We need a soft mount that keeps wiper motor hum out of a car's body. It sits in an ear 3.5 mm thick, in a 16 mm seat that is open at one side through a 13.5 mm gap, and goes in through that gap. A steel sleeve 12 mm outside then passes through it for an M6 body bolt; tightened, the sleeve leaves 11.5 mm between its flange and the body. The flange is 18 or 21.5 mm across. The place is wet, salty and warm, and each unit uses three, so 150,000 a year.

Rubber does the isolating, and EPDM stands up to weather and heat. The shape is a spool that grips both faces of the ear.

Its waist is 15.8 mm across and 3.5 mm wide, to sit in the ear without play. Empty, it squeezes through the 13.5 mm gap; once the 12 mm sleeve is in, it can hardly get out again. The bore is 11.4 mm, so the sleeve stretches it by 0.6 mm and stays in during handling.

Two 4.5 mm lips make it 12.5 mm high. The bolt squeezes it by 1 mm, down to the sleeve's length, and no further. At 23.5 mm across, the lips support the whole of either flange. It is compression moulded, with a split middle plate to form the waist.

The part in CadQuery (millimetres):

```python
"""Grommet."""

import cadquery as cq

FLOOR = 3.5
GROMMET_D, GROMMET_LIP = 23.5, 4.5
GROMMET_WAIST = 16
GROMMET_BORE = 12
GROMMET_GRIP = 0.6

outer, waist, bore = GROMMET_D / 2, GROMMET_WAIST / 2 - 0.1, (GROMMET_BORE - GROMMET_GRIP) / 2
low, high = -GROMMET_LIP, FLOOR + GROMMET_LIP

inner_edge = cq.selectors.RadiusNthSelector(0)
outer_edge = cq.selectors.RadiusNthSelector(-1)

result = (
    cq.Workplane("XZ")
    .polyline([
        (bore, low), (outer, low), (outer, 0), (waist, 0),
        (waist, FLOOR), (outer, FLOOR), (outer, high), (bore, high),
    ])
    .close()
    .revolve(360, (0, 0, 0), (0, 1, 0))
)

# the lips' edges at the groove, then the outer and bore edges of the end faces
result = result.faces("|Z").faces("<Z[1] or >Z[1]").edges(outer_edge).fillet(0.6)
result = result.faces("<Z or >Z").edges(outer_edge).fillet(1.2)
result = result.faces("<Z or >Z").edges(inner_edge).fillet(0.5)
```
